- Front service door of a robot's shell, which also carries its sensors. 1,500 a year.
- Datum: robot axis, floor; front is -y.
- Shell: radius 229 at z 184, leaning inward 4 degrees. Opening z 237 to 508, 285 wide at the foot, 264 at the head, lined with 3 mm foam.
- Hinges, right edge: at z 287 and 455, leaves 22 x 29 mm running inward, M3 threads 24 in.
- M3 screws into the jamb at x/z -127/254 and -118/491; seats 9 mm behind the skin.
- Upright windows, 2 mm thick: 74 x 30 at z 352, face y -214; 64 x 40 at z 282, face y -219.5.
- Floor camera: looks 50 degrees down through a 70 x 9 slit at (0, -196, 454).
- Two 16 mm rangers at (±89, -186, 368), 50 degrees down, 26 outward.
- Camera plate: four points, x ±90, z 270 and 430, y -173, for 3.5 mm tapping screws.
- 0.7 kg with sensors; wiped daily.

Three sensors look steeply downward from a nearly upright wall, so their windows need roofs of their own. A large scoop over the middle and a small pocket on each side, all with tilted roofs, give the floor camera and the rangers a free view and shelter them from falling liquid.

ABS is moulded face forward. Scoop and pockets are formed front and back at the same 3.8 mm wall, and the window recesses a little thinner, which limits sink marks on the face. The edge has 0.6 degrees of draft and leaves a gap of about 2.2 mm, so the 3 mm foam is squeezed by a quarter.

Four bosses meet the camera plate in one plane, so the cameras are aimed by the moulding. Two feet reach 9 mm behind the skin to the jamb, with the screw heads sunk inside. Hinge lugs are 3 mm thick. Their holes and the rangers' lie across the draw and are drilled.

The model, in CadQuery:

```python
"""Hatch."""

import math
import cadquery as cq

WALL, SKIN, DRAFT = 3, 3.8, 0.6  # moulded wall, that of cone and hatch, least draft
WAIST_Z = 184
CONE_R = 229
LEAN = 4
RIM_REAR = 698
HATCH_Z = (239, 506)
HATCH_X = (141, 131)
HATCH_CORNER = 15
HATCH_GAP = 2
HINGE_ZS, HINGE_L, HINGE_D = (287, 455), 22, 6.4
LEAF_W = 29
LEAF_HOLES = ((24, -6), (24, 6))
LATCHES = ((-127, 254), (-118, 491))
LATCH_SEAT, LATCH_FOOT = 6, 9  # under the skin
SCOOP_TOP, SCOOP_WIDE, SCOOP_FOOT, ROOF_TILT = (41, 462), (69, 400), 370, 40
SCOOP_WINDOW, ROOF_MID = (70, 9), 13
POCKET_TOP, POCKET_IN, POCKET_OUT, POCKET_ROOF, RANGER_D = (93, 376), (70, 322), (112, 333), 26, 16
DEPTH_PANE = (74, 30, 352, -214)
CAMERA_PANE = (64, 40, 282, -219.5)
PANE_T = 2
SENSOR_Y, SENSOR_BOSSES = -173, [(x, z) for x in (-90, 90) for z in (270, 430)]
M3 = 3.4
PILOT = 2.8
UP = (0, 0, 1)
FRONT = (0, -1, 0)
REAR = (0, 1, 0)


def tan(degrees):
    return math.tan(math.radians(degrees))


def spot(place, x=0, y=0, z=0):
    """Where a point of a place's own frame lies."""
    return cq.Vector((place * cq.Location((x, y, z))).toTuple()[0])


def peg(d, length, point, way=UP, draft=0):
    """A round boss or hole from a point along a direction, narrowing by its draft."""
    if draft:
        return cq.Solid.makeCone(d / 2, d / 2 - length * tan(draft), length, cq.Vector(point), cq.Vector(way))
    return cq.Solid.makeCylinder(d / 2, length, cq.Vector(point), cq.Vector(way))


def oblong(w, h, z, start, end, draft=DRAFT):
    """An oblong at height z that runs inward from y = start to y = end, narrowing by its draft."""
    less = 2 * (end - start) * tan(draft)
    return (
        cq.Workplane("XZ", origin=(0, start, z))
        .slot2D(w, h)
        .workplane(offset=start - end)
        .slot2D(w - less, h - less)
        .loft()
    )


def bounded(middle, planes, grow=0):
    """The room round a point that planes (point, normal) shut in, each moved outward by grow."""
    room = cq.Workplane("XY").box(300, 150, 200).translate(middle)
    for point, normal in planes:
        outward = normal.normalized()
        if (point - middle).dot(outward) <= 0:
            outward = outward * -1
        room = room.cut(peg(1000, 500, point + outward * grow, outward))
    return room


def through(a, b, c):
    return a, (b - a).cross(c - a)


def cone_r(z):
    return CONE_R - (z - WAIST_Z) * tan(LEAN)


def on_cone(x, z):
    return cq.Vector(x, -math.sqrt(cone_r(z) ** 2 - x ** 2), z)


def cone_body(inset=0):
    """The cone as a full solid, its skin moved inward by inset."""
    top = RIM_REAR + 10
    return (
        cq.Workplane("XZ")
        .polyline([(0, WAIST_Z), (CONE_R - inset, WAIST_Z), (cone_r(top) - inset, top), (0, top)])
        .close()
        .revolve(360, (0, 0, 0), (0, 1, 0))
    )


def hatch_x(z):
    return HATCH_X[0] + (HATCH_X[1] - HATCH_X[0]) * (z - HATCH_Z[0]) / (HATCH_Z[1] - HATCH_Z[0])


def hinge_place(z):
    """On the hatch's axis: z along it, x toward the jamb, y inward."""
    low, high = (on_cone(hatch_x(h) + (HATCH_GAP - HINGE_D) / 2 - 0.3, h) for h in HINGE_ZS)
    axis = (high - low).normalized()
    point = low + (high - low) * ((z - HINGE_ZS[0]) / (HINGE_ZS[1] - HINGE_ZS[0]))
    return cq.Location(cq.Plane(point, cq.Vector(REAR).cross(axis), axis))


def leaf_place(z):
    """The hatch's leaf of a hinge, turned by the draft of its lug."""
    return hinge_place(z) * cq.Location((0, 0, 0), (0, 0, 1), DRAFT)


def roof_place(x, z):
    """In the middle of a pocket's roof, whose front edge passes (x, z): z points into the hatch, y down the roof."""
    return (
        cq.Location(on_cone(x, z), (0, 0, 1), math.degrees(math.asin(x / cone_r(z))))
        * cq.Location((0, 0, 0), (1, 0, 0), -ROOF_TILT)
        * cq.Location((0, ROOF_MID, 0))
    )


def roof_plane(roof):
    return spot(roof), spot(roof, z=1) - spot(roof)


SCOOP_ROOF = (
    cq.Location((0, on_cone(*SCOOP_TOP).y, SCOOP_TOP[1]), (1, 0, 0), -ROOF_TILT)
    * cq.Location((0, ROOF_MID, 0))
)
RANGER_PLACES = [roof_place(side * POCKET_TOP[0], POCKET_TOP[1]) for side in (-1, 1)]


def hatch_prism(grow):
    """The hatch's outline, grown all round, run inward with the draft of its edge."""
    (low, high), more, depth = HATCH_Z, grow + 0.6, 100
    wide, narrow = HATCH_X[0] + more, HATCH_X[1] + more
    corners = [(wide, low - more), (narrow, high + more), (-narrow, high + more), (-wide, low - more)]
    outline = cq.Wire.makePolygon([cq.Vector(x, -CONE_R, z) for x, z in corners], close=True)
    outline = outline.fillet2D(HATCH_CORNER + more, outline.Vertices())
    inner = outline.offset2D(-depth * tan(DRAFT), "intersection")[0].translate(cq.Vector(0, depth, 0))
    return cq.Workplane(obj=cq.Solid.makeLoft([outline, inner]))


def scoop_room(grow):
    def other(point):
        return cq.Vector(-point.x, point.y, point.z)

    top, wide, foot = on_cone(*SCOOP_TOP), on_cone(*SCOOP_WIDE), on_cone(0, SCOOP_FOOT)
    deep = spot(SCOOP_ROOF, SCOOP_TOP[0] - 3, ROOF_MID + 3)
    planes = [
        roof_plane(SCOOP_ROOF),
        through(foot, wide, other(wide)),
        through(top, wide, deep),
        through(other(top), other(wide), other(deep)),
    ]
    return bounded(on_cone(0, SCOOP_WIDE[1] + 20), planes, grow)


def pocket_room(grow):
    inner, outer, roof = on_cone(*POCKET_IN), on_cone(*POCKET_OUT), RANGER_PLACES[1]
    deep = spot(roof, y=POCKET_ROOF - ROOF_MID)
    planes = [
        roof_plane(roof),
        through(inner, outer, deep),
        (inner, cq.Vector(-1, tan(2), 0)),
        (outer, cq.Vector(1, tan(2), tan(4))),
    ]
    return bounded(on_cone(POCKET_TOP[0], POCKET_OUT[1] + 20), planes, grow)


def hatch_body(inset=0):
    """The cone with the hatch's hollows, its skin moved inward by inset."""
    pocket = pocket_room(inset)
    body = cone_body(inset).cut(scoop_room(inset)).cut(pocket).cut(pocket.mirror("YZ"))
    for w, h, z, y in (DEPTH_PANE, CAMERA_PANE):
        more = 1 + 1.6 * inset
        body = body.cut(oblong(w + more, h + more, z, y - 10, y + PANE_T + 0.1 + 0.7 * inset))
    return body


def hinge_lug(z):
    """The wall under a hinge leaf."""
    foot, end = HINGE_L / 2 + 12.5, HINGE_L / 2 + 9
    back = -(HINGE_D / 2 + WALL)
    lug = (
        cq.Workplane("YZ", origin=(back, 0, 0))
        .polyline([(-8, -foot), (LEAF_W + 1, -end), (LEAF_W + 1, end), (-8, foot)])
        .close()
        .extrude(WALL, both=True)
        .edges("|X and >Y")
        .fillet(2)
        .cut(peg(200, 50, (back + 0.03, LEAF_HOLES[0][0], 0), (-1, tan(2 * DRAFT), 0)))
    )
    return cq.Workplane(obj=lug.val().moved(leaf_place(z))).intersect(cone_body())


def leaf_holes():
    """The screw holes of the hinges, from behind their lugs."""
    return [
        peg(M3, WALL + 2, (-(HINGE_D / 2 + WALL + 1), y, along), (1, 0, 0)).moved(leaf_place(z))
        for z in HINGE_ZS
        for y, along in LEAF_HOLES
    ]


def hatch_windows():
    roof = spot(SCOOP_ROOF)
    return [
        oblong(SCOOP_WINDOW[0] + 0.7, SCOOP_WINDOW[1] + 0.7, roof.z, roof.y - 8, roof.y + 12, 3),
        *[oblong(w - 7, h - 7, z, y, y + 6) for w, h, z, y in (DEPTH_PANE, CAMERA_PANE)],
    ]


def latch_pockets(d, depth):
    return [peg(d, 15, on_cone(x, z) + cq.Vector(0, depth, 0), FRONT, -DRAFT) for x, z in LATCHES]


def moulded_hatch():
    hatch = hatch_body().cut(hatch_body(SKIN)).intersect(hatch_prism(-HATCH_GAP / 2))
    for window in hatch_windows():
        hatch = hatch.cut(window)
    for z in HINGE_ZS:
        room = cq.Workplane("XY").box(13.4, 16, HINGE_L + 2).translate(spot(hinge_place(z)) + cq.Vector(3, 0, 0))
        hatch = hatch.cut(room).union(hinge_lug(z))

    # bosses
    bosses = [peg(7, 40, (x, SENSOR_Y, z), FRONT, -DRAFT) for x, z in SENSOR_BOSSES]
    for boss in bosses + latch_pockets(10.5, LATCH_FOOT):
        hatch = hatch.union(cq.Workplane(obj=boss).intersect(cone_body(1)))
    for x, z in SENSOR_BOSSES:
        hatch = hatch.cut(peg(PILOT + 0.1, SENSOR_Y - on_cone(x, z).y - 3.5, (x, SENSOR_Y, z), FRONT, DRAFT))
    for pocket in latch_pockets(6.4, LATCH_SEAT):
        hatch = hatch.cut(pocket)
    for x, z in LATCHES:
        hatch = hatch.cut(peg(M3, 12, on_cone(x, z), REAR))
    return hatch


hatch = moulded_hatch()
for place in RANGER_PLACES:
    hatch = hatch.cut(peg(RANGER_D, SKIN + 0.4, (0, 0, -0.2)).moved(place))
for hole in leaf_holes():
    hatch = hatch.cut(hole)

result = hatch
```
